This is the fixed half of a drone arm's folding joint. Datum: z runs outward along the arm from the hinge pin's plane, x from the arm's axis toward the pin.

- Inboard, a 49.9 mm tube ends at z = -16. It has 4.2 mm holes for two screws at z = -39, one on each side, parallel to the pin. The boss that holds it ends at z = -52.
- The pin is 8 mm, at x = 40. The moving half's tongue is 22 mm wide over its bushes, with an eye of 9 mm radius.
- The halves meet on a plane through z = 48.5 on the axis, 30 degrees off square, nearer on the pin's side.
- A hand-turned lock ring screws on by M60 x 2 between z = 13 and 28, then wedges on a 1:20 cone, 57.4 mm across at z = 29.5, over both halves.
- Leads need a 45 mm way through.

Rotor lift bends the joint with 285 N m at z = 0; the pin stands 20 degrees off upright. Daily folding, grit and spray. 600 a year.

The ears stand far off the axis. Round bar would have to be about 106 mm thick to hold them, so the blank is an extruded ring with a lug, in 6061-T6. It is then turned, threaded and milled.

The inboard bore is 50.06 mm and takes 36 mm of tube, bonded and pinned by two M4 screws. Beyond it the bore opens to 52.

Two ears, 39.8 mm over all, leave a 22.2 mm slot for the tongue, and are reamed in line for the pin. Shallow pockets lighten them.

The thread runs out into a neck of 57 mm, the weakest place. With the slot cut from its side it sees about 58 MPa at full lift. Beyond the thread, cone and slanted face are machined to match the moving half. Anodising helps to protect thread and cone from grit and wear.

The part in FreeCAD (millimetres):

```python
"""Hinge stub."""

import math
import FreeCAD as App
import Part
from FreeCAD import Vector

PIN_STATION, PIN_OFFSET = 392, 40
SIDES = (1, -1)
BOSS_END = 340
STUB_SCREW = 353
ROOT_TUBE_END = 376
TUBE_SEAT = 50.06
STUB_D, STUB_START, NECK_D, NOSE_BORE = 60, BOSS_END - PIN_STATION, 57, 52
CONE_D, CONE_FROM, CONE_TAPER = 57.4, 29.5, 1 / 20  # one cone runs over stub and socket; the lock ring wedges on it without play
STUB_BLANK = 61
BLANK_BORE = 48
LUG_TOP = 50
EYE_R = 9
EAR_START = -24
EAR_W = 39.8
SLOT_W = 22.2
SLOT_END = -13
SLOT_R = 5
EAR_POCKETS, EAR_POCKET_FROM, EAR_POCKET_W, EAR_POCKET_DEPTH = [(162, 14.5), (203, 15), (237, 23)], 9.5, 4, 2  # they fan out from the pin: angle and reach
THREAD_D = 60
THREAD_FROM = 13
THREAD_TO = 28
SCARF_Z, SCARF, STUB_END = 48.5, 30, 66
PIN_D = 8
Y, Z = Vector(0, 1, 0), Vector(0, 0, 1)


def sin(angle):
    return math.sin(math.radians(angle))


def cos(angle):
    return math.cos(math.radians(angle))


def tan(angle):
    return math.tan(math.radians(angle))


def outline(corners):
    """A face from corners (x, z)."""
    points = [Vector(x, 0, z) for x, z in corners]
    return Part.Face(Part.makePolygon([*points, points[0]]))


def turned(profile):
    """Revolves (diameter, z) corners about z."""
    return outline([(d / 2, z) for d, z in profile]).revolve(Vector(0, 0, 0), Z, 360)


def both_ways(face, amount):
    """Extrudes a face in the xz plane to both sides."""
    return face.translated(Y * -amount).extrude(Y * (2 * amount))


def radial(angle):
    return Vector(cos(angle), 0, sin(angle))


def cone_d(z):
    return round(CONE_D - (z - CONE_FROM) * CONE_TAPER, 3)


def lug_blank(diameter, width, bore):
    """The extruded section of a hinge half: a ring with a lug for the pin."""
    height = EYE_R - EAR_START
    base = Vector(0, 0, EAR_START)
    ring = Part.makeCylinder(diameter / 2, height, base)
    lug = Part.makeBox(LUG_TOP, width, height, Vector(0, -width / 2, EAR_START))
    return ring.fuse(lug).cut(Part.makeCylinder(bore / 2, height, base)).removeSplitter()


def scarf(way):
    """All that lies beyond (1) or short of (-1) the slanted faces where stub and socket meet."""
    ends = [(x, SCARF_Z - x * tan(SCARF)) for x in (-40, 40)]
    return outline([*ends, (40, SCARF_Z + way * 80), (-40, SCARF_Z + way * 80)])


STUB_TAIL = [(STUB_D - 1, STUB_START), (STUB_D, STUB_START + 0.5), (STUB_D, EAR_START)]
STUB_NOSE = [(cone_d(STUB_END), STUB_END), (CONE_D, CONE_FROM), (THREAD_D, THREAD_TO), (THREAD_D, THREAD_FROM), (NECK_D, THREAD_FROM), (NECK_D, EYE_R)]
STUB_STEP = ROOT_TUBE_END - PIN_STATION + 1
# at, along, diameter, depth
STUB_BORES = [(Vector(PIN_OFFSET, EAR_W / 2, 0), Y * -1, PIN_D, EAR_W),
              *[(Vector(0, s * STUB_D / 2, STUB_SCREW - PIN_STATION), Y * -s, d, depth) for s in SIDES for d, depth in ((9, 0.5), (4, 5.5))]]


def ear_waste():
    """What is cut from the lug to leave the ears."""
    low = STUB_BLANK / 2 + 2
    pin = Vector(PIN_OFFSET, 0, 0)
    eye_top, eye_end = pin + Z * EYE_R, pin + radial(-40) * EYE_R
    edges = Part.makePolygon([
        eye_end,
        Vector(low, 0, EAR_START),
        Vector(low, 0, EAR_START - 1),
        Vector(LUG_TOP + 1, 0, EAR_START - 1),
        Vector(LUG_TOP + 1, 0, EYE_R + 1),
        Vector(PIN_OFFSET, 0, EYE_R + 1),
        eye_top,
    ]).Edges
    eye = Part.Arc(eye_top, pin + radial(0) * EYE_R, eye_end).toShape()
    return Part.Face(Part.Wire([*edges, eye]))


def ear_pockets():
    pockets = []
    for angle, reach in EAR_POCKETS:
        along = radial(angle) * (EAR_POCKET_W / 2)
        across = radial(angle + 90) * (EAR_POCKET_W / 2)
        near = Vector(PIN_OFFSET, 0, 0) + radial(angle) * EAR_POCKET_FROM
        far = Vector(PIN_OFFSET, 0, 0) + radial(angle) * reach
        pockets.append(Part.Face(Part.Wire([
            Part.LineSegment(near - across, far - across).toShape(),
            Part.Arc(far - across, far + along, far + across).toShape(),
            Part.LineSegment(far + across, near + across).toShape(),
            Part.Arc(near + across, near - along, near - across).toShape(),
        ])))
    return pockets


def ear_slot():
    slot = Part.makeBox(LUG_TOP, SLOT_W, STUB_END - SLOT_END, Vector(0, -SLOT_W / 2, SLOT_END))
    corners = [e for e in slot.Edges if abs(e.CenterOfMass.z - SLOT_END) < 0.001 and e.BoundBox.XLength > 1]
    return slot.makeFillet(SLOT_R, corners)


stub = lug_blank(STUB_BLANK, EAR_W, BLANK_BORE)
stub = stub.cut(both_ways(ear_waste(), EAR_W))
stub = stub.fuse(turned([(0, STUB_START), *STUB_TAIL, (0, EAR_START)]))
stub = stub.fuse(turned([(0, STUB_END), *STUB_NOSE, (0, EYE_R)])).removeSplitter()
stub = stub.cut(turned([(0, STUB_START), (TUBE_SEAT + 1, STUB_START), (TUBE_SEAT, STUB_START + 0.5), (TUBE_SEAT, STUB_STEP), (NOSE_BORE, STUB_STEP), (NOSE_BORE, STUB_END), (0, STUB_END)]))
stub = stub.cut(both_ways(scarf(1), STUB_D))
stub = stub.cut(ear_slot())
for s in SIDES:
    for pocket in ear_pockets():
        stub = stub.cut(pocket.translated(Y * (s * EAR_W / 2)).extrude(Y * (-s * EAR_POCKET_DEPTH)))
for at, along, d, depth in STUB_BORES:
    stub = stub.cut(Part.makeCylinder(d / 2, depth, at, along))

result = stub.removeSplitter()
Part.show(result)
```
